- Rings the lowest note of a wind chime, about 2.3 kHz.
- Datum: the chime's axis, and the plane of the rim that the tube hangs from.
- Its own axis hangs 21.2 mm out, with its top end 35 mm below the rim.
- A 0.9 mm nylon cord holds it, coming down from two points 5.4 mm below the rim, 21.2 mm to either side of the tube, square to the radius.
- A steel striker, 22 mm across, swings on the chime's axis, its edge 92 mm below the rim. It needs about 4 mm of travel before it strikes.
- Weight: 15 g at most.
- Rain may blow in; copper colour.
- One per chime, 20,000 a year.

The striker's travel settles the diameter: 21.2 − 11 − 6 leaves 4.2 mm with a 12 mm tube. Aluminium 6063-T6 with a 0.8 mm wall keeps it to 13.3 g, where steel would weigh nearly 39 g.

A free tube of this section rings at 71.5/L² Hz, with L in metres, so 175 mm gives 2.33 kHz. The first mode stands still at 22.4% of the length. The cord holes are 37 mm from the top, about 2 mm above that point, where the cord takes little from the note.

The two 2 mm holes face the cord's two legs, so the striker meets plain wall, 57 mm below the top. Each hole is countersunk to 2.8 mm outside, because the cord bends over that edge.

Drawn tube is sawn, drilled in a jig, deburred and anodised in copper colour. The bore has a 0.3 mm chamfer at both ends. The ends stay open to ring and to drain.

The model, in FreeCAD:

```python
"""Tube A, hanging down from z = 0 at its top end, on its own axis. The rim is 35 mm above, and the chime's axis 21.2 mm toward -X."""

import FreeCAD as App
import Part
from FreeCAD import Vector

TUBE_D = 12
TUBE_WALL = 0.8
CORD_HOLE = 2
HOLE_DEBURR = 2.8
END_DEBURR = 11
NODE = 0.21  # the cord lies close to the still point of the first mode
TUBES = {"A": (175, 1, 35), "B": (161, 0, 24), "C": (156, 2, 35), "D": (149, 3, 24)}  # length, quarter of the rim, top's drop under the rim


def hole_drop(name):
    return round(NODE * TUBES[name][0])


name = "A"

length = TUBES[name][0]
bore_r = TUBE_D / 2 - TUBE_WALL
bottom = Vector(0, 0, -length)

chime = Part.makeCylinder(TUBE_D / 2, length, bottom).cut(
    Part.makeCylinder(bore_r, length, bottom)
)
bore_rims = [
    e for e in chime.Edges
    if isinstance(e.Curve, Part.Circle) and abs(e.Curve.Radius - bore_r) < 1e-6
]
chime = chime.makeChamfer(END_DEBURR / 2 - bore_r, bore_rims)

for side in (-1, 1):
    start = Vector(0, side * TUBE_D / 2, -hole_drop(name))
    inward = Vector(0, -side, 0)
    hole = Part.makeCylinder(CORD_HOLE / 2, TUBE_D / 4, start, inward)
    # 90 degree countersink, as deep as its radius
    countersink = Part.makeCone(HOLE_DEBURR / 2, 0, HOLE_DEBURR / 2, start, inward)
    chime = chime.cut(hole.fuse(countersink))

result = chime
Part.show(result)
```
